- Connects a phase cable, by an M5 screw, to a copper track that lies well to one side of the screw. 82 A rms.
- Datum: screw axis; z from the heat sink.
- The pad lies on a seat at z 28 and is folded over a loose nut there, after the case has been lowered over it. Case slot: 1.3 × 10.6 mm at x −5.4; ceiling at z 20.7.
- Free track for soldering: top at z 5.23, x −12.1 to −3.5, y −18.9 to −11.0. A chip stands next to it.
- A bolt channel in the case blocks everything beyond x −1.9 near the track.
- A plastic barrier against another phase has its near face at y −19.4.
- Gel below z 16.5; 80 K swings between case and track.
- 30,000 a year.

The track is about 15 mm sideways from the screw, and the bolt channel closes the outer side. So the sideways step happens in the upright leg itself: a flat cross-bar from z 12 to 20, 25 mm long, in the plane of the slot. Being flat, it costs no extra bend. Its 8 mm² carries 82 A at about 10 A/mm². It ends at y −18.7, about 0.7 mm short of the barrier.

The bar's top edge is wider than the slot and lies 0.7 mm below the ceiling, so it also stops the terminal from being pulled out.

Below it a 7 mm strip runs inwards at z 10, drops at x −9.5 and turns back into a foot. This bow, lying in gel, gives when the case moves. Seven millimetres is nearly all that the track has free.

The part is 1 mm copper from a progressive die, silver-plated, and soft enough to fold at assembly.

The model, in CadQuery:

```python
"""AC1 terminal."""

import cadquery as cq

BASE_W = 48
BASE_T = 4
WALL = 1.5
TOWER_Z = 28
NOTCH_Z = 22.2
POLE_X, POLE_Y = 20, 13.7
STRIP_T, PAD_W, PAD_NOSE, LEG_X, PAD_R = 1, 10, 5, 5.4, 0.4
HOLE_L, HOLE_W, PAD_GAP = 6.6, 6, 0.05
HOLE_X = 0.2  # keeps the hole clear of the fold
SHOULDER_W, SHOULDER_GAP = 12.6, 0.7  # below its slot a leg widens, and cannot be pulled out; the gap leaves room for the solder
AC_FOOT_W, AC_FOOT_Y, FOOT_L, DROP_X = 7, -1.5, 5.2, 10.5
RUN_Z = 10
JOG_Z = 12
JOG_R = 0.4
CERAMIC_T = 0.63
FOIL_T = 0.3
CERAMIC_Z = BASE_T + FOIL_T
TRACK_Z = CERAMIC_Z + CERAMIC_T
CHIP_Z = TRACK_Z + FOIL_T
CEILING_Z = NOTCH_Z - WALL

# Side view: pad, leg, expansion bow and foot, bent to an inside radius of STRIP_T
h = STRIP_T / 2
leg, heel = -LEG_X, DROP_X - POLE_X
toe = heel + FOOT_L
pad = TOWER_Z + PAD_GAP + h
foot = CHIP_Z + h

side = (
    cq.Workplane("XZ", origin=(0, BASE_W / 2, 0))
    .polyline([
        (PAD_NOSE, pad + h),
        (leg - h, pad + h),
        (leg - h, RUN_Z + h),
        (heel - h, RUN_Z + h),
        (heel - h, foot - h),
        (toe, foot - h),
        (toe, foot + h),
        (heel + h, foot + h),
        (heel + h, RUN_Z - h),
        (leg + h, RUN_Z - h),
        (leg + h, pad - h),
        (PAD_NOSE, pad - h),
    ])
    .close()
    .extrude(BASE_W)
)
bends = [  # inside corner, outside corner
    ((leg + h, pad - h), (leg - h, pad + h)),
    ((leg - h, RUN_Z + h), (leg + h, RUN_Z - h)),
    ((heel + h, RUN_Z - h), (heel - h, RUN_Z + h)),
    ((heel + h, foot + h), (heel - h, foot - h)),
]
for bend in bends:
    for (x, z), radius in zip(bend, (STRIP_T, 2 * STRIP_T)):
        corner = cq.selectors.NearestToPointSelector((x, 0, z))
        side = side.edges("|Y").edges(corner).fillet(radius)

# Front view: the strip steps sideways from the foot to the pad, with a shoulder below the slot
foot_y = AC_FOOT_Y - POLE_Y
left, right = foot_y - AC_FOOT_W / 2, foot_y + AC_FOOT_W / 2
shoulder_z = CEILING_Z - SHOULDER_GAP

front = (
    cq.Workplane("YZ", origin=(-2 * LEG_X, 0, 0))
    .polyline([
        (left, 0),
        (right, 0),
        (right, JOG_Z),
        (SHOULDER_W / 2, JOG_Z),
        (SHOULDER_W / 2, shoulder_z),
        (PAD_W / 2, shoulder_z),
        (PAD_W / 2, pad + STRIP_T),
        (-PAD_W / 2, pad + STRIP_T),
        (-PAD_W / 2, shoulder_z),
        (left, shoulder_z),
    ])
    .close()
    .extrude(4 * LEG_X)
    .edges("|X")
    .filter(lambda e: min(abs(e.Center().z - z) for z in (JOG_Z, shoulder_z)) < 0.01)
    .fillet(JOG_R)
)

strip = side.intersect(front).edges("|Z").edges(">X").fillet(PAD_R)

hole = (
    cq.Workplane("XY", origin=(HOLE_X, 0, pad - STRIP_T))
    .slot2D(HOLE_L, HOLE_W)
    .extrude(2 * STRIP_T)
)

result = strip.cut(hole)
```
